The owner opens this door with a fingernail to change a quadcopter's battery. Datum: craft's middle, x forward, y left, z from the floor; mm.
- Tray mouth: ends at x 17.8, 22.5 wide, z 23 to 32.8
- Hinge: pin 1 x 14 at x 26, z 22.2, fixed in a tray knuckle 10 wide, 1.3 radius
- Catch: tray edge 12 wide, x 16.65 to 17.8, top z 33.1, notch behind
- Cell: body 20 wide, z 23.65 to 30.65, pushed forward by foam to x 18; its taped circuit, up to z 27, reaches x 22.5 and must not be pressed
- Two leads, 1.6 thick, leave leftward at x 19.4 and 21.2
- Opens 150°, then stops on a tray lug, x 22.2 to 23.6, underside z 19.65
- Camera's lens head, behind the open door: tilted down it reaches x 22.4 at z 18.3, and the door must clear it
- Room: to x 40 and z 40 with the door shut, and free ahead of that for its swing; the frame's flank passes x 14.5, z 34 and x 16, z 35.7
- 60,000 a year

The latch is part of the door and springs at every battery change, so the whole piece is moulded nylon with a 0.65 mm skin. The latch arm is about 11.4 mm long from root to barb and tapers from 1.6 to 1.1 mm, which spreads the bending. A lip on top gives the fingernail its hold, about 7 mm from the root. Lifting the 1 mm barb from there strains the arm by about 3 x 1.6 / (7 x (3 x 11.4 - 7)) = 2.5%, which nylon takes.

The door also holds the cell in place. Its rear wall starts at z 28.4, so it bears on the cell's body and passes above the taped circuit. A notch in the left edge lets the leads out with the door shut.

Two knuckles drop from the roof on either side of the tray's, with 0.1 mm of play round the pin. A rib stiffens the nose, and its heel reaches down to meet the tray's lug at 150°. The hood narrows forward to a rounded nose.

The model, in build123d:

```python
"""Battery door."""

import math
from build123d import *

WALL = 0.8
BELLY_Z = 32.8  # flat on which the battery tray lies
DRAFT = math.tan(math.radians(0.6))
TRAY_W = 22.5
TRAY_WALL = 0.65  # the door is nylon, since its latch stands under load for good
HINGE = (26, 22.2)
HINGE_PIN = (1, 14)
KNUCKLE_R = 1.3
TONGUE_W = 10
DOOR = [(18, 22.6, 24.2, 32), (20.5, 22.4, 24.2, 31.9), (23, 21.7, 24.2, 31.8), (26.5, 19.2, 24.2, 31.5), (29.3, 16, 24.6, 31.1), (31.2, 12.4, 25.6, 30.5),
        (32.2, 8.6, 26.8, 29.8)]  # x, width, bottom, top
CELL_STOP_Z, DOOR_RIB_X = 28.4, 27.8  # the door's rear wall bears on the cell's body, above its tab; a rib stands in its nose
DOOR_HEEL = (29.9, 23.2)  # the rib's heel meets the stop lug while the nose is still clear of the lens head: front end, underside
LATCH_X, LATCH_W, LATCH_T, LATCH_Z = (15.6, 28), (4, 7.4), (1.1, 1.6), BELLY_Z + 0.4  # at the tip and at the root
BARB = 1
CATCH_H = 0.3
LIP_X = 19.1
CELL_TAB = (4.5, 18, 3)
SUPPLY_NOTCH = (23, 27.6)


def drafted(x0, x1, y0, y1, small, large, r=0.0, draft=DRAFT):
    """A block that has these sizes at the height large, and narrows by the draft toward the height small."""
    faces = []
    for z, less in ((small, 2 * draft * abs(large - small)), (large, 0)):
        with BuildSketch(Plane(((x0 + x1) / 2, (y0 + y1) / 2, z))) as section:
            Rectangle(abs(x1 - x0) - less, abs(y1 - y0) - less)
            if r:
                fillet(section.vertices(), r)
        faces.append(section.sketch.face().outer_wire())
    return Solid.make_loft(faces, ruled=True)


CATCH_X = LATCH_X[0] + 1  # the face of the latch's barb


def door_body(wall=0.0):
    """The hood over the nose of the battery bay, before its lower edge is cut. With wall: the room in it, open below."""
    sections, foot = [], HINGE[1] - KNUCKLE_R - 1 - wall
    for k, (x, w, _, top) in enumerate(DOOR):
        steep = (k / (len(DOOR) - 1)) ** 3
        x, y, z = x - wall * steep, w / 2 - wall * (1.05 + 0.5 * k / (len(DOOR) - 1)), top - wall
        sides = [Edge.make_bezier((x, s * (y + 0.15), foot), (x, s * y, z - 0.5), (x, s * y, z - 0.4), (x, s * y * 0.95, z - 0.15), (x, 0, z)) for s in (-1, 1)]
        sections.append(Wire([*sides, Edge.make_line(sides[0] @ 0, sides[1] @ 0)]))
    return Solid.make_loft(sections)


def under_door():
    """All that lies below the hood's lower edge."""
    with BuildPart() as below:
        with BuildSketch(Plane.XZ):
            with BuildLine():
                edge = Spline([(x, z) for x, _, z, _ in DOOR[3:]], tangents=((1, 0), (1, 1.5)))
                Polyline(edge @ 1, edge @ 1 + (1, 1.5), (DOOR[-1][0] + 1, 0), (0, 0), (0, DOOR[0][2]), edge @ 0)
            make_face()
        extrude(amount=TRAY_W, both=True)
    return below.part


def door_knuckles():
    """Two ribs from the hood's roof down to the hinge pin."""
    with BuildPart() as pair:
        with BuildSketch(Plane.XZ):
            with Locations(HINGE):
                Circle(KNUCKLE_R)
                Rectangle(2 * KNUCKLE_R, DOOR[3][3] - HINGE[1] - 0.45, align=(Align.CENTER, Align.MIN))
        extrude(amount=TRAY_W, both=True)
        add([drafted(HINGE[0] - KNUCKLE_R - 0.05, HINGE[0] + KNUCKLE_R + 0.05, s * (TONGUE_W / 2 + 0.1), s * (HINGE_PIN[1] / 2 - 0.3), HINGE[1] - 2, DOOR[3][3])
             for s in (-1, 1)], mode=Mode.INTERSECT)
    return pair.solids()


def door_rib():
    return drafted(DOOR_RIB_X, DOOR[-1][0], -WALL / 2 - 0.1, WALL / 2 + 0.1, HINGE[1] - 4, BELLY_Z)


def door_heel():
    """The foot of the rib, below the hood's edge."""
    x, z = DOOR_HEEL
    with BuildPart() as heel:
        with BuildSketch(Plane.XZ):
            Polygon((DOOR_RIB_X, z), (x, z), (x + 1, CELL_STOP_Z - 2), (DOOR_RIB_X, CELL_STOP_Z - 2), align=None)
        extrude(amount=WALL, both=True)
        add(door_rib(), mode=Mode.INTERSECT)
    return heel.part


def latch():
    """A spring arm that tapers to its barb, with a lip on top."""
    (tip, root), (narrow, wide), (thin, thick) = LATCH_X, LATCH_W, (LATCH_Z + t for t in LATCH_T)
    lip, barb, foot = thick + 0.8, BELLY_Z + CATCH_H - BARB, DOOR[4][3] - 0.6
    with BuildPart() as spring:
        with BuildSketch(Plane.XZ):
            Polygon((tip, LATCH_Z), (tip + 0.7, barb), (CATCH_X, barb), (CATCH_X, LATCH_Z), (root - 0.4, LATCH_Z), (root, LATCH_Z - 0.4),
                    (root, foot), (root + 2.2, foot), (root + 1.4, thick), (LIP_X + 1.2, thin + 0.2), (LIP_X + 1.2, lip), (LIP_X + 2.6, lip),
                    (LIP_X + 2.6, lip + 0.9), (LIP_X, lip + 0.9), (LIP_X, thin + 0.1), (tip + 0.7, thin), align=None)
        extrude(amount=wide, both=True)
        with BuildSketch(Plane.XY.offset(LATCH_Z)):
            Polygon((tip, -narrow / 2), (root + 2.2, -wide / 2), (root + 2.2, wide / 2), (tip, narrow / 2), align=None)
        extrude(amount=5, both=True, mode=Mode.INTERSECT)
    return spring.part


(hx, hz), rear = HINGE, DOOR[0][0]
with BuildPart() as room:
    add(door_body(TRAY_WALL))
    add(drafted(rear - 1, rear + WALL + 0.15, -TRAY_W, TRAY_W, CELL_STOP_Z, BELLY_Z), mode=Mode.SUBTRACT)
    add(door_rib(), mode=Mode.SUBTRACT)
with BuildPart() as door:
    add(door_body())
    add(drafted(rear, 2 * DOOR[-1][0], -TRAY_W, TRAY_W, hz, DOOR[0][3] + 0.1), mode=Mode.INTERSECT)  # draft on the rear face
    add(latch())
    add([room.part, under_door()], mode=Mode.SUBTRACT)
    add([*door_knuckles(), door_heel()])
    add(drafted(rear - 2, SUPPLY_NOTCH[0], CELL_TAB[1] / 2, TRAY_W, SUPPLY_NOTCH[1], hz), mode=Mode.SUBTRACT)
    with Locations(Location((hx, 0, hz), (90, 0, 0))):
        Cylinder(HINGE_PIN[0] / 2 + 0.1, HINGE_PIN[1], mode=Mode.SUBTRACT)

result = door.part
```
